A side marker lamp on a patrol robot needs its window, 120 a year.

The lamp's bezel has a round-ended recess, 79 × 23 and 2 deep, round an opening of 75 × 19. The window should end level with the bezel's face, because branches and sleeves brush past it. A small board with the light sources lies only 3.4 mm behind the window. The lamp should look dark when off, and glow evenly when on.

It carries no load, but it is all that keeps rain off the board. Nobody needs to open it again: the board is replaced with its bezel.

So close to the board, a plain window would show each light source as a point. I take acrylic sheet in a dark red tint, which hides the board when the lamp is off, and engrave 25 flutes across it, 3 mm apart and 0.3 mm wide and deep. They scatter the light along the window's length, but only where they lie: 0.3 mm in every 3 is a tenth of the window, and the plain strips between them would still show each source as a point. So the sheet's back is sanded matt all over, which scatters the light between the flutes too, and the flutes stay on the outer face.

That evens the glow only if the board's sources stand no further apart than they are from the window, which is the 3.4 mm less their own height: 2.7 mm for sources 0.7 high. The present board has no room for that: its two screw heads, 5.7 mm across, break the rows, and at 66 × 16 it leaves the window's ends dark. I ask its designer for a board of 74 × 18 with round ends and sources that close all over it. It has 0.5 mm of room all round in the opening, and is glued in without screws, which is allowed as it is replaced with its bezel. With the present board the lamp doesn't glow evenly. A lit sample with the new one must show an even glow before the rest are cut. The model below is of the pane alone.

The pane is 78.4 × 22.4 with round ends, so it has 0.3 mm of room all round in the recess. At 2 mm thick it lies level with the bezel, with no edge for a branch to catch. It rests on a ledge nearly 2 mm wide, and glue on that ledge both holds and seals it, which is allowed as it never has to come out.

The sheet is sanded first. Outline and flutes are done on the laser in one setting, with the matt side down, so there is no tool to pay for.

The part in CadQuery (millimetres):

```python
"""Marker lens."""

import math
import cadquery as cq

FAR = 400  # beyond every piece
LENS_GAP = 0.3
FLUTE_PITCH = 3
FLUTE = 0.3
MARKER_LENS = (79, 23)
MARKER_LENS_T = 2


def flutes(pane):
    """Where the flutes cross a lens, along x."""
    box = pane.val().BoundingBox()
    return [k * FLUTE_PITCH for k in range(math.ceil((box.xmin + 1) / FLUTE_PITCH), math.floor((box.xmax - 1) / FLUTE_PITCH) + 1)]


def marker_pane():
    length, width = (size - 2 * LENS_GAP for size in MARKER_LENS)
    return cq.Workplane("XY").slot2D(length, width).extrude(MARKER_LENS_T)


pane = marker_pane()  # its back, at z = 0, is sanded matt all over
t = MARKER_LENS_T

lens = (
    pane.faces(">Z")
    .workplane(origin=(0, 0, t))
    .pushPoints([(x, 0) for x in flutes(pane)])
    .rect(FLUTE, FAR)
    .cutBlind(-FLUTE)
)

result = lens
```
